- Folding rear sight of a compass: a notch to aim through, and a lens to read the dial.
- Datum: its pin, Ø2, across the case. y points away from the dial, z up. The dial's axis is at y = −32.3.
- Fork: 17.5 wide at z = −0.4, narrowing 2° a side below. Its back wall's top is at z = −0.4, out to y = 5.
- A spring leaf, 9.6 wide, lies below the pin with its top at z = −1.95. It gives the arm friction, and should be unloaded when the arm is open or folded.
- Lens: Ø10.8, edge 1.1 thick, with a Ø9.6 bulge. At 45° it should be about 50 from the dial's scales at y = −49, z = 6.
- Folded, the arm lies over the dial's ring, whose top is at z = 14.8, and under a lid at 17.2.
- 10 N backwards at the notch; pushed forwards, it may fold.
- 200,000 a year.

A leg and a paddle at right angles suit this: open, the leg lies back and the paddle stands up; folded, the paddle lies flat over the ring. I mould it in black ABS. A slide forms the paddle, and two core pins meet in the barrel.

The paddle fills the room between ring and lid, 2.4 mm thick. At 10 N its 12.8 mm neck carries 280 N·mm, or 23 MPa, and a cove eases the corner.

The barrel is Ø5 × 17.2, with a 2.2 hole. It reaches 0.55 below the leaf's top, so it bends the leaf and drags on it. Two flats, 0.55 deep, meet the leaf open and folded, and take the load off. Open, the arm leans 4.6° on the back wall.

The lens sits 21.5 mm up the paddle, in an Ø11 seat 1.4 deep behind an opening of 9.8. The notch above it is 1.4 wide and 3 deep. Side play is only about 0.08 mm each way, as it shifts the aim.

The part in CadQuery (millimetres):

```python
"""Lens arm."""

from math import atan, degrees, radians, sqrt, tan
import cadquery as cq

BLEND = 0.5
DECK, HINGE_Z, REAR_Z = 9, 14.5, 9.4  # heights above the compass's underside: the fork's back wall, the lid's pin, the arm's pin
REAR_Y = 32.3
CLOSED_H = 2 * HINGE_Z
MOULDED_HOLE = 2.2
FORK_Y = 37.3
TAB_TRAVEL = 0.55
RIB_Z = 2.4
BEZEL_Z1 = 24.2
OPENING_R = 20.8
ARM_BARREL_R, ARM_BARREL_W, ARM_W, NECK_W, RIDGE_Y, RIDGE_W = 2.5, 17.2, 16.2, 12.8, 1.3, 1.6
BARREL_FLAT = ARM_BARREL_R - TAB_TRAVEL  # open and folded, a flat lies on the tab and rests it
LEG_T, RIDGE_Z, COVE_R = 3, 3.8, 1
CHANNEL_X0, CHANNEL_X1, CHANNEL_DEPTH = 4.4, 5.6, 0.4
PADDLE_Y0, PADDLE_Y1 = BEZEL_Z1 - REAR_Z, CLOSED_H - RIB_Z - REAR_Z  # folded, it lies between bezel and lid
PADDLE_W, PADDLE_Z0, PADDLE_Z1, PADDLE_CORNER, PADDLE_DRAFT = 27.6, 9, 31, 10.5, 0.6
PADDLE_FACE = cq.Plane(
    origin=(0, PADDLE_Y0, REAR_Y - OPENING_R), xDir=(1, 0, 0), normal=(0, 1, -tan(radians(PADDLE_DRAFT)))
)
LENS_Z, LENS_OPENING, SIGHT_W, SIGHT_DEPTH = 21.5, 9.8, 1.4, 3
LENS_SEAT_D = 11
LENS_SEAT = 1.4
ARM_LEAN = degrees(atan((REAR_Z - DECK) / (FORK_Y - REAR_Y)))  # open, it rests on the fork's back wall


def paddle_plane(z):
    """A workplane on the paddle's outer face, centred at height z."""
    return cq.Workplane("XZ", origin=(0, PADDLE_Y1, z))


paddle = (
    paddle_plane((PADDLE_Z0 + PADDLE_Z1) / 2)
    .rect(PADDLE_W, PADDLE_Z1 - PADDLE_Z0)
    .extrude(2 * LEG_T)
    .edges("|Y")
    .fillet(PADDLE_CORNER)
    .union(paddle_plane(LENS_Z / 2).rect(NECK_W, LENS_Z).extrude(2 * LEG_T))
    .cut(paddle_plane(PADDLE_Z1).slot2D(2 * SIGHT_DEPTH, SIGHT_W, 90).extrude(2 * LEG_T))
    .cut(paddle_plane(LENS_Z).circle(LENS_OPENING / 2).extrude(2 * LEG_T))
    .cut(cq.Workplane(PADDLE_FACE).rect(2 * PADDLE_Z1, 2 * PADDLE_Z1).extrude(-2 * LEG_T))
    .cut(paddle_plane(LENS_Z).circle(LENS_SEAT_D / 2).extrude(LENS_SEAT))  # lens seat
)

# tapered leg, with a shallow channel
side = [(ARM_W / 2, RIDGE_Y), (ARM_W / 2, ARM_BARREL_R), (NECK_W / 2, PADDLE_Y0), (NECK_W / 2, PADDLE_Y1)]
leg = cq.Workplane("XY").polyline(side + [(-x, y) for x, y in side[::-1]]).close().extrude(LEG_T)
floor = LEG_T - CHANNEL_DEPTH
channel = (
    cq.Workplane("XZ")
    .polyline([(-CHANNEL_X0, floor), (CHANNEL_X0, floor), (CHANNEL_X1, LEG_T), (-CHANNEL_X1, LEG_T)])
    .close()
    .extrude(-PADDLE_Y1)
)

# barrel and ridge
barrel = cq.Workplane("YZ").circle(ARM_BARREL_R).extrude(ARM_BARREL_W / 2, both=True)
flat = (
    cq.Workplane("XY")
    .box(ARM_BARREL_W, TAB_TRAVEL, 2 * ARM_BARREL_R, centered=(True, False, True))
    .translate((0, BARREL_FLAT, 0))
)
for angle in (180, 270 + ARM_LEAN):
    barrel = barrel.cut(flat.rotate((0, 0, 0), (1, 0, 0), angle))
ridge = (
    cq.Workplane("XY")
    .box(ARM_BARREL_W, RIDGE_W, RIDGE_Z)
    .edges("|X")
    .fillet(BLEND)
    .translate((0, RIDGE_Y, RIDGE_Z / 2))
)

# cove at the paddle's root
cove = (
    cq.Workplane("YZ", origin=(0, PADDLE_Y0 - COVE_R, floor + COVE_R))
    .moveTo(0, -COVE_R)
    .lineTo(COVE_R, -COVE_R)
    .lineTo(COVE_R, 0)
    .threePointArc((COVE_R / sqrt(2), -COVE_R / sqrt(2)), (0, -COVE_R))
    .close()
    .extrude(CHANNEL_X1, both=True)
)

arm = (
    leg.cut(channel)
    .union(barrel.union(ridge))
    .union(cove)
    .union(paddle)
    .cut(cq.Workplane("YZ").circle(MOULDED_HOLE / 2).extrude(ARM_BARREL_W / 2, both=True))
)

result = arm
```
